Through a window in a circuit breaker's cover, this indicator shows whether the contacts are open or closed. As they open, it also lifts a small safety block.

Sizes in mm from the pivot's axis; x from the breaker's middle plane.
- Pivot: a fixed pin of 11.94 diameter, free from x = -35 to -29.8.
- Window: 29.5 wide, 12.5 high, centred at x = -16 and 21 above the axis. The cover's inner face is 69.5 in front of the axis. Another indicator begins at x = 3.
- Drive: a 7.94 pin that ends at x = -33. Open, it stands 38 behind and 30 below the axis; closed, 59.2 behind and 21.2 below. It overshoots by 2.8 and 0.7.
- Block: 3 thick, from x = -29.8, on the same pivot. Its arm, 6 wide, runs forward from the axis and is lifted from below, 26 from the axis, by 13°. Lifted, it slopes up 26.2° to the front.
- Each stroke takes about 30 ms; 15,000 operations at up to 40 °C. It must not feed a flame.
- 3,000 a year.

The block needs 13°, so the flag turns by just that, and its face must show a different field at each end. The window covers 11° of the face; with 13° of movement that makes 24°. I give the face 28°. It is curved about the pivot at 68 mm radius, so it stays at least 1.5 behind the cover while it turns. A plain moulding would look the same open and closed, and marks sunk in its face would need a slide in the mould. So I mould it in green and have the face pad-printed before it is fitted, with ink made for polycarbonate: first white, for the marks and under the red, then red round the I. Up to 17.3 mm from the lower edge, measured round the curve, the face stays green, with a white O centred at 9.5 mm; above that it is red, with a white I centred at 24.9 mm. Both marks are 8 mm high and stand at x = -16. Seen straight on, the border between the fields stays about 1 mm outside the window at both ends.

The drive pin swings further than the flag, so it runs in a slanted slot, 8.3 wide, in the flag's tail. The slot goes on 3 mm past the open position and 1 mm past the closed one, which takes the pin's overshoot.

Face, hub, arm, slotted tail and the 5 mm peg that lifts the block are one injection moulding. All of them lie along the pivot's direction, so a plain two-part mould makes them without slides. Polycarbonate is tough enough for the sudden strokes, and its V0 grade puts itself out. The face is 2 mm thick at the arm, and the mould's draft thins it to 1.4 at its free end, so the grade must be rated V0 at 1.4 mm or less. The arms are 3.

CAD program (build123d, mm):

```python
"""Contact flag, moulded in green. Its face is printed: a white O, and from 17.3 off the lower edge, round the curve, a red field with a white I."""

from math import acos, atan2, cos, degrees, dist, radians, sin
from build123d import *

CUT = Mode.SUBTRACT


def polar(centre, r, angle):
    return (centre[0] + r * cos(radians(angle)), centre[1] + r * sin(radians(angle)))


def heading(p, q):
    return degrees(atan2(q[1] - p[1], q[0] - p[0]))


def swung(p, centre, angle):
    return polar(centre, dist(centre, p), heading(centre, p) + angle)


def span(middle, size):
    return (middle - size / 2, middle + size / 2)


def wide(size):
    return span(0, size)


def sided(side, ends):
    return tuple(sorted(side * e for e in ends))


O = (0, 0)
DRAFT = 0.5
FRAME_IN = 35
PIVOT_D = 12
FLAG_X = 31.5
POLE_SHAFT = (110, 238)
CRANK_R = 30
POLE_SWING = 45
CRANK_OPEN = polar(POLE_SHAFT, CRANK_R, -90)
CRANK_CLOSED = swung(CRANK_OPEN, POLE_SHAFT, POLE_SWING)
TRIP_PIVOT = (72, 238)
BLOCK_X, BLOCK_T, FLAG_PEG = -28.3, 3, polar(TRIP_PIVOT, 26, 166)


def discs(places, d):
    with BuildSketch() as s:
        with Locations(*places):
            Circle(d / 2)
    return s.sketch


def outline(*corners):
    """A polygon; a third number rounds that corner."""
    with BuildSketch() as s:
        Polygon(*[c[:2] for c in corners], align=None)
        for u, v, r in (c for c in corners if len(c) > 2):
            fillet(s.vertices().sort_by_distance((u, v, 0))[0], r)
    return s.sketch


def lever(*eyes):
    """Round eyes (place, radius), each joined to the next by tangents."""
    with BuildSketch() as s:
        for (p, r), (q, t) in zip(eyes, eyes[1:]):
            way, flank = heading(p, q), degrees(acos((r - t) / dist(p, q)))
            with BuildLine():
                ThreePointArc(polar(p, r, way + flank), polar(p, r, way + 180), polar(p, r, way - flank))
                Line(polar(p, r, way - flank), polar(q, t, way - flank))
                ThreePointArc(polar(q, t, way - flank), polar(q, t, way), polar(q, t, way + flank))
                Line(polar(q, t, way + flank), polar(p, r, way + flank))
            make_face()
    return s.sketch


def slot(p, q, width):
    return lever((p, width / 2), (q, width / 2))


def about(pivot, sketch):
    """The sketch with its origin moved to the pivot."""
    return Pos(-pivot[0], -pivot[1]) * sketch


def prism(axis, sketch, ends, mode=Mode.ADD, draft=0):
    """Extrudes a sketch in (y, z), (x, z) or (x, y) along the third axis; draft narrows it toward the second end."""
    way = Vector(*(float(axis == a) for a in "xyz"))
    plane = {"x": Plane.YZ, "y": Plane.XZ, "z": Plane.XY}[axis]
    run = way * (ends[1] - ends[0])
    faces = [f if f.normal_at().dot(run) > 0 else -f for f in (Pos(way * ends[0]) * (plane * sketch)).faces()]
    extrude(faces, amount=run.length, taper=draft, mode=mode)


def drill(axis, places, d, ends=wide(1000)):
    prism(axis, discs(places, d), ends, CUT)


def from_pivot(pivot, *places):
    return [(u - pivot[0], v - pivot[1]) for u, v in places]


CONTACT_FLAG_SWING = 13


def flag(side, face_end, angles, tail):
    """A curved face behind its window, on an arm whose tail rides on a pin of the mechanism."""
    wedge = outline(TRIP_PIVOT, *[polar(TRIP_PIVOT, 90, a) for a in angles])
    face = (discs([TRIP_PIVOT], 136) - discs([TRIP_PIVOT], 132)) & wedge
    with BuildPart() as p:
        prism("x", discs([O], 16), sided(side, (FLAG_X - 1.5, FRAME_IN - 0.2)))
        for arm in (lever((polar(TRIP_PIVOT, 63.5, 166), 4), (TRIP_PIVOT, 5)), tail):
            prism("x", about(TRIP_PIVOT, arm), span(side * FLAG_X, 3))
        for end in (face_end, side * (FRAME_IN - 0.5)):
            prism("x", about(TRIP_PIVOT, face), (side * (FLAG_X + 1.5), end), draft=DRAFT)
        drill("x", [O], PIVOT_D + 0.1)
    return p.part


closed = swung(CRANK_CLOSED, TRIP_PIVOT, -CONTACT_FLAG_SWING)
near, far = (polar(at, run, heading(CRANK_OPEN, closed)) for at, run in ((CRANK_OPEN, -3), (closed, 1)))  # room for the pin's overshoot at both ends
with BuildPart() as p:
    add(flag(-1, 0.5, (142, 170), slot(TRIP_PIVOT, CRANK_OPEN, 9) + slot(near, far, 14) - slot(near, far, 8.3)))
    prism("x", discs(from_pivot(TRIP_PIVOT, FLAG_PEG), 5), (1.5 - FLAG_X, BLOCK_X + BLOCK_T / 2), draft=DRAFT)

result = p.part
```
